The lower box of a bench screw feeder takes in mains and compressed air through its rear panel, to be designed here. Seen from the front, x runs right from the middle; z runs up from the deck.
- It fits between side panels at x = ±88.5, from z = -97 to 0.
- M3 threads in the flanges ahead of it: (±61, -89) and (±22, -7).
- Hood hinges lie on its outside. Their M3 screws, at x = ±54 and ±78, z = -11.3, find threads in the deck's 2 mm flange right behind. Carrying the machine pulls them up with 30 N.
- Snap-in C14 inlet at (58, -40): opening 27.5 x 32 mm, corners up to 2 mm, for sheet of exactly 1.5 mm.
- Air regulator, 0.11 kg, outside: M3 screws at x = -65 and -25, z = -35.
- Air hose at (13, -50), in a grommet for a 10 mm hole.
- M4 earth stud at (80, -66).
- 1,200 a year.

The mains inlet settles the thickness: its snaps hold only on 1.5 mm sheet. I laser-cut the panel from DC01 and powder-coat it. Steel can be earthed, and since base and deck already have flanges, it needs no bend.

The inlet's opening has 1 mm corners, within the 2 mm that it allows.

The hinges get plain 3.4 mm holes. Their screws pass through into the deck's flange, so the panel is only clamped between the two, and the hood's pull goes into the thicker sheet.

The regulator has nothing behind it to screw into. M3 has a pitch of 0.5 mm, so a thread cut in this sheet would have three turns; two clinch nuts give it full ones.

The hose hole is 10 mm, for its grommet, which keeps the cut edge off the hose. The earth stud has a 4.5 mm hole, and the metal round it is masked from the coat so that it makes contact.

CAD program (FreeCAD, mm):

```python
"""Rear panel."""

import FreeCAD as App
import Part
from FreeCAD import Vector

CLEAR = {1.6: 1.8, 2: 2.4, 2.5: 2.9, 3: 3.4, 4: 4.5}  # clearance holes
CLINCH = {2.5: 4.2, 3: 4.2, 4: 5.4}
BOX_H = 97
BOX_W = 180
SHEET = 1.5
BOX_IN = BOX_W / 2 - SHEET
REAR_SCREW_X = (-22, 22)
BASE_SCREW_Z, DECK_SCREW_Z = -89, -7
BASE_SCREW_X = (-61, 61)
INLET_AT = (58, -40)
REAR_HOSE_AT = (13, -50)
REAR_EARTH_AT = (80, -66)
REGULATOR_AT = (-45, -50)
REGULATOR_PITCH = 40
HOSE_GROMMET = (10, 6)
HOOD_HINGE = (40, 40, 1.5, 8, 11.3, 12, 3.3)
HOOD_HINGE_X = (-66, 66)
IEC_INLET_CUT_W = 27.5  # cut-out width
IEC_INLET_CUT_H = 32  # cut-out height
Y = Vector(0, 1, 0)


def slab(span, us, vs, corner):
    """A rectangle with round corners, along y."""
    box = Part.makeBox(us[1] - us[0], span[1] - span[0], vs[1] - vs[0], Vector(us[0], span[0], vs[0]))
    corners = [e for e in box.Edges if e.BoundBox.XLength < 0.01 and e.BoundBox.ZLength < 0.01]
    return box.makeFillet(corner, corners)


def drill(points, d, depth):
    return [Part.makeCylinder(d / 2, depth, Vector(x, 0, z), Y) for x, z in points]


def about(middle, size):
    return middle - size / 2, middle + size / 2


def hinge_holes(hinge, centres):
    """Where a leaf's screws stand along the pin."""
    return [x + k * hinge[5] for x in centres for k in (-1, 1)]


HINGE_SCREW_X = hinge_holes(HOOD_HINGE, HOOD_HINGE_X)  # all four reach the deck's flange
REAR_SCREWS = [(x, BASE_SCREW_Z) for x in BASE_SCREW_X] + [(x, DECK_SCREW_Z) for x in REAR_SCREW_X]
REGULATOR_SCREWS = [(x, REGULATOR_AT[1] + 15) for x in about(REGULATOR_AT[0], REGULATOR_PITCH)]

panel = slab((0, SHEET), (-BOX_IN, BOX_IN), (-BOX_H, 0), 1)
cuts = drill(REAR_SCREWS + [(x, -HOOD_HINGE[4]) for x in HINGE_SCREW_X], CLEAR[3], SHEET)
cuts += drill(REGULATOR_SCREWS, CLINCH[3], SHEET)
for at, d in ((REAR_HOSE_AT, HOSE_GROMMET[0]), (REAR_EARTH_AT, CLEAR[4])):
    cuts += drill([at], d, SHEET)
cuts.append(slab((0, SHEET), about(INLET_AT[0], IEC_INLET_CUT_W), about(INLET_AT[1], IEC_INLET_CUT_H), 1))  # IEC 60320 C14 inlet

result = panel.cut(cuts)
Part.show(result)
```
